At the foot of a vertical ball screw, a lock nut M15 × 1 has to clamp the inner rings of a bearing pair, but it can't reach them. The journal is 15 mm in diameter. Below the pair, the housing goes on for 8 mm with a 27 mm bore, and the journal's thread begins 9 mm below the pair. The part between nut and bearing turns with the screw, at up to 1,800 rpm, and may touch only the inner ring; the outer ring begins at 20.5 mm diameter. The drive can pull through it with 1,600 N. We make 30 machines a year.

A plain ring on the journal carries the nut's clamping force up to the bearing. It is turned from stainless bar, which won't rust where no paint can go, and both ends are faced, because a ring out of square would tilt the bearing.

The length is 11 mm. That sets the nut 3 mm below the housing, where a spanner reaches it, and 2 mm past the start of the thread, so it never runs up against the thread's end.

The outside is 20 mm, just under the 20.5 mm where the outer ring begins. The bore is 15.1 mm and slides over the journal. Edges of 0.3 mm on the outside take off the burr and leave an end face of about 116 mm². The drive's 1,600 N loads that with 14 MPa.

The part in CadQuery (millimetres):

```python
"""Bearing spacer."""

import cadquery as cq

JOURNAL = 15
SPACER_D, SPACER_L = 20, 11

inner, r = JOURNAL / 2 + 0.05, SPACER_D / 2

result = (
    cq.Workplane("XZ")
    .polyline([
        (inner, 0),
        (r - 0.3, 0),
        (r, 0.3),
        (r, SPACER_L - 0.3),
        (r - 0.3, SPACER_L),
        (inner, SPACER_L),
    ])
    .close()
    .revolve(360, (0, 0), (0, 1))
)
```
